- Holds the upper bearing of a mower's height screw and the gearmotor that turns it.
- Datum: x and y from the machine's middle, z from the lawn, in mm.
- Screw axis (10, 45). Its 625 bearing, 16 × 5, lies at z 146 to 151; a 44-tooth gear, module 1, turns below, with its teeth up to z 144.
- The motor stands upright, its face between z 150 and 152, 31 from the screw at 205° from x. It has a spigot 7 across and 2.5 long, and two M3 holes at radius 8.5, square to the line between the axes.
- Tub: three bosses for 3.5 screws, at (33, 25), (16, 76) and (-34, 12), and two 4 mm pins at (6, 73) and (21, 19); all seats at z 148.
- Motor wells of radius 46 stand about (93, 15) and (-73, 72).
- Tooth force up to 30 N. Floor and lid take the screw's thrust, with 0.5 of end play.
- Dry; 40,000 yearly.

What matters is the 31 mm between screw and motor. If both seats are in one moulding, the tool sets that distance and nobody adjusts the mesh. Glass-filled nylon keeps it under a tooth force of 30 N.

The bracket is a five-sided plate, 3 mm thick. It passes the nearer motor well by 2 mm. Round the screw it thickens to 7.5 mm: 2 mm below for the bearing's full width, 2.5 mm above for a shoulder with a 13 mm hole. The seat is 15.94 mm, a light press for the 16 mm bearing.

The thin plate also gives. When the screw rises by its 0.5 mm of end play, the plate bends with it until the lid stops the screw.

Two 4.15 mm holes on the tub's pins put the bearing over its partner below; the three screws only clamp. All holes run along z, so the mould has no slides.

CAD program (build123d, mm):

```python
"""Lift bracket."""

import math
from build123d import *

LIFT_X = 10
LIFT_Y = 45
WALL = 3
SCREWS = {2.9: (3.3, 2.1, 6.5), 3.5: (4, 2.55, 7.5), 4.2: (4.7, 3.05, 9)}  # thread-forming screw: clearance, pilot at its end, boss
GEAR_M, PINION_TEETH, GEAR_TEETH, LIFT_MOTOR_TURN = 1, 18, 44, 205
BRACKET_Z, BRACKET_SCREWS, BRACKET_PINS = 148, [(33, 25), (16, 76), (-34, 12)], [(6, 73), (21, 19)]


def polar(r, angle, about=(0, 0)):
    return about[0] + r * math.cos(math.radians(angle)), about[1] + r * math.sin(math.radians(angle))


def circle(r, count, first=0, about=(0, 0)):
    return [polar(r, first + k * 360 / count, about) for k in range(count)]


def grown(points, by):
    """The outline, counter-clockwise, moved outward."""
    area = sum(a[0] * b[1] - a[1] * b[0] for a, b in zip(points, [*points[1:], points[0]]))
    points = [Vector(*p) for p in (points if area > 0 else points[::-1])]
    out = []
    for k, p in enumerate(points):
        a, b = ((q - r).normalized().cross(Vector(0, 0, 1)) for q, r in ((p, points[k - 1]), (points[(k + 1) % len(points)], p)))
        out.append(tuple(p + (a + b) * (by / (1 + a.dot(b))))[:2])
    return out


def prism(points, z0, z1, r=0, draft=1.0, grow=0.0):
    """The outline at z0 with corners of radius r, drawn to z1; it narrows on the way by the draft, or widens if that is negative."""
    if draft < 0:
        return prism(points, z1, z0, r, -draft, grow + abs(z1 - z0) * math.tan(math.radians(-draft)))
    with BuildPart() as part:
        with BuildSketch() as sketch:
            Polygon(*grown(points, grow), align=None)
            if r:
                fillet(sketch.vertices(), r + grow)
        extrude(amount=abs(z1 - z0), taper=draft)
    return Pos(0, 0, z0) * (part.solid() if z1 > z0 else part.solid().mirror(Plane.XY))


def plate(points, z0, z1, r=0, grow=0.0):
    return prism(points, z0, z1, r, 0, grow)


def peg(x, y, root, tip, d, draft=0.7):
    """A boss or a core pin along z: d across at its tip, wider toward its root."""
    frame = Plane((x, y, root), z_dir=(0, 0, tip - root))
    if not draft:
        return Solid.make_cylinder(d / 2, abs(tip - root), frame)
    return Solid.make_cone(d / 2 + abs(tip - root) * math.tan(math.radians(draft)), d / 2, abs(tip - root), frame)


def rod(x, y, z0, z1, d):
    return peg(x, y, z0, z1, d, 0)


def clear(x, y, z0, z1, screw):
    return peg(x, y, z0, z1, SCREWS[screw][0], 0.6 if abs(z1 - z0) > 5 else 0)


def cut(*tools):
    add(list(tools), mode=Mode.SUBTRACT)


GEAR_SPAN = GEAR_M * (PINION_TEETH + GEAR_TEETH) / 2
LIFT_MOTOR = polar(GEAR_SPAN, LIFT_MOTOR_TURN, (LIFT_X, LIFT_Y))

with BuildPart() as part:
    top = BRACKET_Z + WALL
    add(plate([(41, 12), (22, 82), (5, 82), (-34, 44), (-40, 6)], BRACKET_Z, top, 4))
    add([peg(LIFT_X, LIFT_Y, top, top + 2.5, 21), peg(LIFT_X, LIFT_Y, BRACKET_Z, BRACKET_Z - 2, 21)])
    cut(rod(LIFT_X, LIFT_Y, BRACKET_Z - 2, top, 15.94), rod(LIFT_X, LIFT_Y, top, top + 2.5, 13), rod(*LIFT_MOTOR, BRACKET_Z, top, 7.1),
        *[rod(x, y, BRACKET_Z, top, 3.4) for x, y in circle(8.5, 2, LIFT_MOTOR_TURN + 90, LIFT_MOTOR)], *[clear(x, y, BRACKET_Z, top, 3.5) for x, y in BRACKET_SCREWS],
        *[rod(x, y, BRACKET_Z, top, 4.15) for x, y in BRACKET_PINS])

result = part.part
```
